- Closes the lower end of a hanging lift column, carries the lift's bottom stop and steadies the column's sheet cover.
- Datum: the lift screw's axis, and the top of the deck over which the column travels. The screw ends well above this part.
- Column plate: upright, 35 mm wide and 8 mm thick, its face 26 mm from the axis.
- Cover: a 1 mm sheet channel. One flange lies opposite the plate, 39 mm from the axis, and hangs free below 151 mm height beside the arm's slot. The web is 19 mm to the front.
- Stop: a rubber bumper, 10 mm across and 3 mm high, centred 18 mm from the axis towards the plate. Its top must be 13.3 mm above the deck. The car of the lift's guide lands only on the half away from the plate, since the guide's rail fills the car's middle over the other half.
- Load: 40 N stall force and 6 N of weight on the bumper.
- Indoors, with solvent vapour and drips.
- 300 needed yearly.

A plain bar can bridge the 65 mm between column plate and cover, so the foot is a piece of 8 mm aluminium flat bar, 35 mm wide like the plate. Its ends are milled and tapped.

Two M3 threads, 14 mm apart, take countersunk screws through the plate.  One more M3 thread in the far end holds the cover's flange, which would otherwise swing free beside the arm's slot.

The bumper is glued to the top face, which lies 10.3 mm above the deck. With 8 mm of thickness, 2.3 mm remains for the foot to pass over the deck, and each M3 thread has 2.5 mm of metal above and below.

The car presses on the bumper's outer half, about 10 mm from the plate, so the bar sees 46 x 10 / 373 mm³ = 1.2 MPa. About the foot's lower edge, the two screws share 46 x 10 / 4 = 115 N.

The part in FreeCAD (millimetres):

```python
"""Column foot: origin on the lift screw's axis at the foot's underside, 2.3 above the deck; y towards the column plate, z up."""

import FreeCAD as App
import Part
from FreeCAD import Vector

COLUMN_W = 35
PLATE = 8
LIFT_GUIDE = dict(rail=(12, 8), pitch=25, car=(45.4, 27), gap=3, high=13, holes=20, deep=3.5)  # miniature profile rail 12
BLOCK_T = 26
PLATE_Y = BLOCK_T / 2 + LIFT_GUIDE["high"]
NEAR_Y = -39
SHELF_SCREWS = (-7, 7)
SHELF_TAP = 9
Y = Vector(0, 1, 0)


def holes(part, places, way, d, depth):
    """Holes that go down from places; way points out of the part."""
    for p in places:
        part = part.cut(Part.makeCylinder(d / 2, depth, p, -way))
    return part


def tapped(part, places, way, d, depth):
    """Blind tapped holes, with the core hole 3 deeper."""
    part = holes(part, places, way, d, depth)
    return holes(part, places, way, {3: 2.5, 4: 3.3}[d], depth + 3)


def shelf():
    part = Part.makeBox(COLUMN_W, PLATE_Y - NEAR_Y, PLATE, Vector(-COLUMN_W / 2, NEAR_Y, 0))
    return tapped(part, [Vector(x, PLATE_Y, PLATE / 2) for x in SHELF_SCREWS], Y, 3, SHELF_TAP)


part = shelf()
part = tapped(part, [Vector(0, NEAR_Y, PLATE / 2)], -Y, 3, SHELF_TAP)

result = part
Part.show(result)
```
